Design the ring that the disc of a high-vacuum valve closes on. It also joins the valve's narrow lower neck to its wider shell.

Take the sealing face as datum.
- The neck comes from below: 254 mm outside, 248 mm bore, its end 12 mm under the datum. Its bore must stay fully open.
- The shell stands above: 306 mm outside, 300 mm bore, its lower end 9 mm under the datum.
- The disc's flat face is 279 mm across. Its O-ring lies on a 260 mm circle, in a groove open from 254.6 to 265.4 mm. The disc must come to rest metal on metal.

Neck and shell are 304. The disc presses with up to 18.8 kN: 12.9 kN from the air cylinder and 5.9 kN from pressure. Leakage past the seat or through the joints must stay below 5e-9 mbar l/s. The ring is baked at 100 °C and sees 80,000 closures. Yearly need: 120.

Two tubes of different size and a sealing face meet in this ring. It is turned from 304 plate, so that it welds to both tubes and can face the vacuum bare.

A socket 254.6 mm wide and 3 mm deep locates the neck, and the 248 mm bore runs on without a step. The shell stands on a 306 mm shoulder round a 299.4 mm spigot. Both tubes are welded continuously on the vacuum side, which leaves no gap open to the vacuum.

The land is flat from 249 to 283 mm, so it supports the disc on both sides of the O-ring. On the metal that touches, 18,800 N / 8,000 mm² gives about 2.4 MPa. The land stands 3 mm above the spigot, where the shell's seam runs, so the weld bead cannot reach the disc. It is faced after welding, because welding would pull a finished face out of flat. The turned finish is Ra 0.4, its marks running round with the O-ring.

The model, in build123d:

```python
"""Seat ring. Its underside is at z = 0 and the sealing face, the brief's datum, at z = 15."""

from build123d import *

EDGE = 0.5
TUBE_PLAY = 0.6
WALL, TUBE_D, SHELL_D = 3, 254, 306
BORE, SHELL_BORE = TUBE_D - 2 * WALL, SHELL_D - 2 * WALL
SOCKET = 3  # depth of the neck's weld socket
SEAT_RIM_T = 6
SEAT_RIM_R = 5
SEAT_SPIGOT_H, SEAT_H, SEAT_D = 12, 15, 284
CUT = Mode.SUBTRACT


def turned(section, mode=Mode.ADD):
    """Revolves a half section of (diameter, z) about the Z axis."""
    with BuildSketch(Plane.XZ) as half:
        Polygon(*[(d / 2, z) for d, z in section], align=None)
    revolve(half.sketch, Axis.Z, mode=mode)


def ring(outside, bore, z, height, mode=Mode.ADD):
    """A ring, or with no bore a disc, from z upward."""
    turned([(bore, z), (outside, z), (outside, z + height), (bore, z + height)], mode)


def rims(piece, *places):
    """The circular edges at the given (diameter, z)."""
    return [edge for edge in piece.edges().filter_by(GeomType.CIRCLE) for d, z in places
            if abs(edge.radius - d / 2) < 0.01 and (edge.arc_center - Vector(0, 0, z)).length < 0.01]


spigot = SHELL_BORE - TUBE_PLAY
with BuildPart() as seat:
    ring(SHELL_D, BORE, 0, SEAT_RIM_T)
    ring(spigot, BORE, 0, SEAT_SPIGOT_H)
    ring(SEAT_D, BORE, 0, SEAT_H)  # the sealing land stands clear of the shell's seam
    ring(TUBE_D + TUBE_PLAY, 0, 0, SOCKET, CUT)
    fillet(rims(seat, (SHELL_D, 0)), SEAT_RIM_R)
    chamfer(rims(seat, (spigot, SEAT_SPIGOT_H), (SEAT_D, SEAT_H), (BORE, SEAT_H)), EDGE)

result = seat.part
```
